- Purpose: two of these line up the halves of a small aluminium gripper housing while its screws are tightened.
- Seats: in each half a round seat 2.5 mm deep, reamed 5.00 mm and 4.975 mm after hard anodising. The seats face each other once the halves touch. The two pairs are 35 mm apart.
- Through the middle: an M3 mounting bolt must pass freely.
- The halves must close fully, face to face, and come apart by hand at overhaul.
- Load: handling forces only; the clamped joint carries the rest.
- The fitter drops them in by hand, either way up.
- Quantity: 2,000 a year.

A hollow sleeve round the mounting bolt locates the halves without needing a place of its own. Its bore is 3.4 mm, the usual clearance for M3.

The outside is 4.95 mm, which leaves 0.025 mm in the coated seats: close enough to locate, loose enough to part by hand. The two seats together are 5 mm deep and the sleeve is 4.8 mm long, so it can never hold the faces apart.

Both ends taper by 0.3 mm over 0.6 mm. The sleeve then finds its seat by itself and does not chip the anodised edge, and the fitter need not look which end goes first.

It is turned from stainless 303 bar in one chucking. This steel cuts freely and needs no plating, which would eat into the 0.025 mm.

The part in CadQuery (millimetres):

```python
"""Locating sleeve."""

import cadquery as cq

LEAD_IN = 0.3  # chamfer where a piece is fed in
M3_CLEAR = 3.4
SLEEVE_D = 5
SLEEVE_L = 4.8
SLEEVE_PLAY = 0.05
SLEEVE_LEAD = 0.6


def sleeve_side():
    r = (SLEEVE_D - SLEEVE_PLAY) / 2
    return [(r - LEAD_IN, 0), (r, SLEEVE_LEAD), (r, SLEEVE_L - SLEEVE_LEAD), (r - LEAD_IN, SLEEVE_L)]


sleeve = (
    cq.Workplane("XZ")
    .polyline([(0, 0), *sleeve_side(), (0, SLEEVE_L)])
    .close()
    .revolve(360, (0, 0), (0, 1))
    .faces(">Z")
    .workplane(origin=(0, 0, SLEEVE_L))
    .hole(M3_CLEAR)
)

result = sleeve
```
